The rotor core of a servo motor is a stack of thin sheets, 55 mm long in all, that carries the field between surface magnets and turns the shaft. This is one sheet.
- Shaft: knurled seat, 30.06 mm across. The finished core is pressed on as one block.
- Magnets: ten round the core, in two rows, bonded to it. Their inner faces lie on a 61.06 mm circle, with 0.03 mm of glue.
- Torque 14.3 N m at peak, 2,000 rpm.
- The rotor is balanced with putty, which needs places to sit at both ends of the core.
- 2.2 million a year.

I stamp the sheet from 0.5 mm M400-50A in a progressive die; 110 of them make the 55 mm core.

The outside is 61 mm, which leaves the glue its 0.03 mm. The 30 mm bore is 0.06 mm under the shaft's knurled seat. At peak the whole core passes 14.3 / 0.015 = 950 N at that seat, less than 9 N a sheet.

Loose sheets would be slow to press on, so they hold each other. Five pegs, half-sheared 0.25 mm out of the sheet, are 0.02 mm larger than the pits of the next one. The stack leaves the die as a block. With pegs on every sheet, each core would also lock to the one stamped before it. So a switched punch in the die pierces five 2 mm holes right through the first sheet of every 110, in place of the pegs and pits. The pegs point down in the die: those of the second sheet grip in these holes, and the first has none to reach the core below. The program builds both sheets, and its result is the common one.

Five 6 mm holes on a 45 mm circle run through the core, and their mouths take the balancing putty. The pegs lie midway between them on the same circle. At least 4.5 mm of steel is left between hole and bore, and 5 mm to the rim.

CAD program (FreeCAD, mm):

```python
"""Rotor lamination."""

import math
import FreeCAD as App
import Part
from FreeCAD import Vector

CORE_SEAT_D = 30
SHEET = 0.5
INTERLOCK_D = 2
INTERLOCK_H = 0.25
INTERLOCK_FIT = 0.02
CORE_D = 61
CORE_HOLES, CORE_HOLE_D, CORE_HOLE_PCD = 5, 6, 45  # the rotor is balanced in two planes, by putty in their mouths


def polar(radius, angle):
    return radius * math.cos(math.radians(angle)), radius * math.sin(math.radians(angle))


ROTOR_INTERLOCKS = [polar(CORE_HOLE_PCD / 2, 360 / CORE_HOLES * (k + 0.5)) for k in range(CORE_HOLES)]


def peg(at, way, d, length):
    """A round post or hole from a point along a direction."""
    return Part.makeCylinder(d / 2, length, Vector(*at), Vector(*way))


def interlock_pegs(places):
    return [peg((x, y, SHEET), (0, 0, 1), INTERLOCK_D + INTERLOCK_FIT, INTERLOCK_H) for x, y in places]


def interlock_pits(places):
    return [peg((x, y, 0), (0, 0, 1), INTERLOCK_D, INTERLOCK_H) for x, y in places]


blank = Part.makeCylinder(CORE_D / 2, SHEET)
blank = blank.cut(Part.makeCylinder(CORE_SEAT_D / 2, SHEET))
for k in range(CORE_HOLES):
    x, y = polar(CORE_HOLE_PCD / 2, 360 / CORE_HOLES * k)
    blank = blank.cut(Part.makeCylinder(CORE_HOLE_D / 2, SHEET, Vector(x, y, 0)))

# 109 of every 110: the first stamped has holes that take the next sheet's pegs, and no pegs to lock to the core before
lamination = blank.multiFuse(interlock_pegs(ROTOR_INTERLOCKS)).removeSplitter()
lamination = lamination.cut(interlock_pits(ROTOR_INTERLOCKS))

result = lamination
Part.show(result)
```
